The lower of two drawers in a hotel robot needs its visible front, 150 a year. Heights are from the drawer's shelf. The opening in the plastic fascia is waisted: 167 mm from the middle to each side at 0.5 mm, 160 at 87.5, 157 at 177.5 and 160 at 317.5. The fascia is upright above 39.5 mm and sweeps forward below that on a 133 mm radius; the shut drawer should continue its surface. Behind the front comes an aluminium bin with 1.5 mm sides, about 316 mm apart outside at the bottom and 306 at the top. A foam dust strip, 300 mm long, presses on its back between 231 and 235 mm, and the upper drawer's front starts at 238.5 mm. Guests lean on it with 100 N, and it is wiped daily.

The front has no handle and no frame, so its outline is the design. It follows the waisted opening with a 1.5 mm gap at each side, which makes it about 330 mm wide at the foot and 312 mm at the top. It ends at 235.5 mm: just enough to cover the foam strip, and 3 mm below the upper front.

Below 39.5 mm the sheet is rolled to the fascia's 133 mm radius, and its foot comes forward by 5 mm. A flat front would leave a step where the fascia starts to sweep out.

I use aluminium so that it can be welded to the bin. The welds then carry a leaning guest's 100 N straight into the bin's sides, and no screw shows. It is 2 mm thick, a little more than the bin, since this is the face that gets knocked. It is laser cut, rolled at the foot, welded, and powder coated together with the bin. The top corners are rounded to 2 mm. The foot's two corners are rounded to 2 mm as well: an open drawer holds them out at a guest's legs, where square ones would be sharp.

CAD program (build123d, mm):

```python
"""Lower front. Its z = 0 is the top of the drawer's shelf; FLARE_Z, SHELF_Z and the heights in OPENING_ROWS are from the floor."""

import math
from build123d import *

FRONT_X, FLARE_Z, FLARE_R = 171, 422, 133
OPENING_ROWS = [(383, 167), (470, 160), (560, 157), (700, 160), (854.5, 166)]  # height, half width
FAR = 320
SHELF_Z = 382.5
DRAWER_PITCH = 235
FRONT_T, FRONT_Z, FRONT_GAP, FRONT_R = 2, 3.5, 1.5, 2
FRONT_H = DRAWER_PITCH - 3
SIDES = (-1, 1)


def arc_chain(start, heading, arcs, left=0.0, steps=2):
    """Points on tangent arcs and lines in the side view, so far to their left."""
    place, chain = Pos(start) * Rot(0, 0, heading), []
    for size, sweep in arcs:
        centre = Pos(0, math.copysign(size, sweep))
        onward = lambda share: centre * Rot(0, 0, sweep * share) * centre.inverse() if sweep else Pos(size * share, 0)
        chain.append([tuple((place * onward(k / steps) * Pos(0, left)).position)[:2] for k in range(steps + 1)])
        place = place * onward(1)
    return chain


def opening(inset=0.0):
    """The drawers' opening seen from the front, narrowed by the inset at each side."""
    with BuildSketch() as outline:
        with BuildLine():
            for side in SIDES:
                Spline(*[(side * (half - inset), z) for z, half in OPENING_ROWS])
            for z, half in (OPENING_ROWS[0], OPENING_ROWS[-1]):
                Line((inset - half, z), (half - inset, z))
        make_face()
    return outline.sketch


def between(a0, a1, b0, b1):
    """A rectangle by its edges."""
    with BuildSketch() as outline:
        with Locations(((a0 + a1) / 2, (b0 + b1) / 2)):
            Rectangle(abs(a1 - a0), abs(b1 - b0))
    return outline.sketch


FLARE_START = FLARE_Z - SHELF_Z
k = 0

top = FRONT_Z + FRONT_H
with BuildPart() as front:
    with BuildSketch(Plane.XZ):
        add(between(FRONT_X - FRONT_T, FRONT_X, FRONT_Z if k else FLARE_START, top))
        if not k:
            sweep = math.degrees(math.asin((FLARE_START - FRONT_Z) / FLARE_R))
            faces = [arc_chain((FRONT_X, FLARE_START), -90, [(FLARE_R, sweep)], -behind)[0] for behind in (0, FRONT_T)]
            with BuildLine():
                for arc in faces:
                    ThreePointArc(*arc)
                for end in (0, -1):
                    Line(*[arc[end] for arc in faces])
            make_face()
    extrude(amount=FAR, both=True)
    with BuildSketch(Plane.YZ) as outline:
        with Locations((0, -SHELF_Z - k * DRAWER_PITCH)):
            add(opening(FRONT_GAP))
        add(between(-FAR, FAR, FRONT_Z if k else 1, top), mode=Mode.INTERSECT)
        fillet(outline.vertices() if k else outline.vertices().sort_by(Axis.Y)[-2:], FRONT_R)
    extrude(amount=FAR, dir=(1, 0, 0), mode=Mode.INTERSECT)
    if not k:  # the rolled foot ends above the outline's lower corners, so its own two are rounded here
        fillet(front.faces().sort_by(Axis.Z)[0].edges().sort_by(SortBy.LENGTH)[:2], FRONT_R)

result = front.part
```
